Where two propeller tubes leave the bottom of a small boat, the hull needs a watertight seat for them. The hull is 1.8 mm formed ABS with a given inner surface and two slots, 10.4 wide and 58 long, at 36 mm each side of the centreline. From the slots' forward end, where the tubes' axes are 29.8 above the keel's base line, the axes fall aft by 5°. Each tube is 8 mm outside. It is not lined up until its shaft runs freely, so it needs 1 mm of freedom all round, and is then fixed with filled epoxy. Going astern, a tube pulls with 9 N. The part lies in bilge and pond water; 120 boats a year need one each.

The tubes meet the hull at a flat angle, so their seats are long and skewed, and follow a curved bottom. I print both as one piece in PA12, joined by a bridge that holds them 72 mm apart. Epoxy paint closes the print's pores.

Each sleeve is some 55 mm long at its top, where the rising bottom cuts it off at a slant, with a bore of 10 mm, which gives the tube its 1 mm all round, and 2.5 mm of wall. A 3 mm flange, 22 mm wide, spreads along the hull past both ends of the slot for bonding. Only the first 10 mm of the bore closes all round the tube, but even that gives π × 8 × 10 = 250 mm² of glued surface, so the 9 N is a light load of about 0.04 MPa.

The epoxy goes in through a 4 mm hole in the top of each sleeve, once the shaft spins freely. Where the bore runs out through the bottom, its lower lip would thin to a feather edge that does not print. A notch 8 mm wide ends it on a solid land instead, and the epoxy fills the notch.

CAD program (CadQuery, mm):

```python
"""Shaft log. x to port, y aft from the boat's stem, z up from the keel's base line; the hull's slots begin at y = 573."""

import cadquery as cq

HULL_WALL = 1.8
BEDDING = 0.2
LINES = [((-14, 82), (12, -14, 88), (24, -14, 92), (44, -14, 98)),
         ((8, 74), (12, 8, 83), (30, 8, 88), (60, 4, 93)),
         ((26, 60), (17, 36, 76), (42, 34, 86), (80, 26, 92)),
         ((38, 32), (26, 70, 50), (52, 72, 82), (94, 66, 93)),
         ((66, 8), (38, 106, 24), (66, 116, 70), (98, 116, 100)),
         ((120, 0), (52, 150, 3), (80, 156, 24), (95, 160, 98)),
         ((190, 0), (56, 205, 0), (86, 210, 6), (96, 210, 74)),
         ((270, 0), (56, 275, 0), (88, 275, 8), (98, 275, 48)),
         ((360, 0), (56, 360, 0), (88, 360, 9), (98, 360, 42)),
         ((450, 0), (56, 450, 0), (88, 450, 9), (98, 450, 42)),
         ((540, 10), (56, 540, 12), (86, 540, 20), (98, 540, 44)),
         ((630, 32), (56, 630, 35), (82, 630, 39), (98, 630, 48)),
         ((710, 38), (56, 710, 41), (80, 710, 45), (98, 710, 50)),
         ((800, 39), (56, 800, 42), (80, 800, 46), (98, 800, 50))]
PLATE = 3
SHAFT_X = 36
PROP_Y = 702
PROP_Z = 18.5
SHAFT_SLOPE = 5
TUBE_D = 8
SHAFT_SLOT = (573, 631, 10.4)
LOG_Z = (-138, -72)
LOG_LIP = -128  # the log's lower lip ends here on a land, over the end of the hull's slot
LINE_PLAY = 1
SIDES = (1, -1)


def mouth(d, at, way, size):
    """The lead-in of a bore that starts at a point and runs along a direction."""
    return cq.Solid.makeCone(d / 2 + size, d / 2 - size, 2 * size, cq.Vector(at), cq.Vector(way))


def lip_notch(width, y, length):
    """A round-ended notch under a bore, from a point of its axis on: it ends the lip on a land, where the bore runs out at a flat angle."""
    return cq.Workplane("XY", origin=(0, y + length / 2, 0)).slot2D(length, width, 90).extrude(-width)


def faired(points):
    """Cuts the corners of a run of points twice."""
    for _ in range(2):
        points = [points[0], *(p for a, b in zip(points, points[1:]) for p in (a * 0.75 + b * 0.25, a * 0.25 + b * 0.75)), points[-1]]
    return points[:1] + points[3:-3] + points[-1:]


def bottom(inset):
    """The port half of the bottom and the bow's flare, inset along its normal."""
    stations = list(zip(faired([cq.Vector(-0.5, *row[0]) for row in LINES]),
                        *(faired([cq.Vector(row[k]) for row in LINES]) for k in (1, 2, 3))))

    def spot(i, t):
        a, b, c, d = stations[min(max(i, 0), len(stations) - 1)]
        return a * (1 - t) ** 3 + b * (3 * t * (1 - t) ** 2) + c * (3 * t * t * (1 - t)) + d * t ** 3

    def normal(i, t):
        return (spot(i, t + 0.01) - spot(i, t - 0.01)).cross(spot(i + 1, t) - spot(i - 1, t)).normalized()

    net = [[spot(i, k / 10) + normal(i, k / 10) * inset for k in range(11)] for i in range(len(stations))]
    return cq.Face.makeSplineApprox(net, tol=0.03, minDeg=3, maxDeg=3)


def room():
    """The hull's inside around the shaft logs: what may be bonded into the hull fills no more than this."""
    half = cq.Workplane("XY").box(60, 120, 70, centered=False).translate((0, 540, 0))
    half = half.split(bottom(HULL_WALL + BEDDING)).solids(">Z").val()
    return cq.Workplane(obj=half).union(cq.Workplane(obj=half.mirror("YZ")))


def on_shaft_line(body, side):
    """Places a body that is drawn along y, with the propeller at the origin."""
    return body.rotate((0, 0, 0), (1, 0, 0), -SHAFT_SLOPE).translate((side * SHAFT_X, PROP_Y, PROP_Z))


y, bore = (SHAFT_SLOT[0] - 8, SHAFT_SLOT[1] + 6), TUBE_D + 2 * LINE_PLAY
inside = room()

tube = cq.Workplane("XZ", origin=(0, LOG_Z[1], 0)).circle((bore + 5) / 2).extrude(LOG_Z[1] - LOG_Z[0])
hollow = (
    cq.Workplane("XZ", origin=(0, -50, 0)).circle(bore / 2).extrude(100)
    .union(cq.Workplane(obj=mouth(bore, (0, LOG_Z[0], 0), (0, 1, 0), 0.8)))
)
notch = lip_notch(TUBE_D, LOG_LIP, (LOG_Z[1] - LOG_LIP) / 2)
filler = cq.Workplane("XY", origin=(0, LOG_Z[0] + 14, 0)).circle(2).extrude(bore)  # the epoxy goes in here

# two plates on the bottom and the bridge between them
log = (
    cq.Workplane("XY", origin=(0, (y[0] + y[1]) / 2, 0))
    .rarray(2 * SHAFT_X, 1, 2, 1).rect(22, y[1] - y[0]).extrude(50)
    .union(cq.Workplane("XY", origin=(0, 598, 0)).rect(2 * SHAFT_X, 12).extrude(50))
    .cut(inside.translate((0, 0, PLATE)))
)
for side in SIDES:
    log = log.union(on_shaft_line(tube, side))
log = log.intersect(inside)
for side in SIDES:
    for tool in (hollow, notch, filler):
        log = log.cut(on_shaft_line(tool, side))

result = log
```
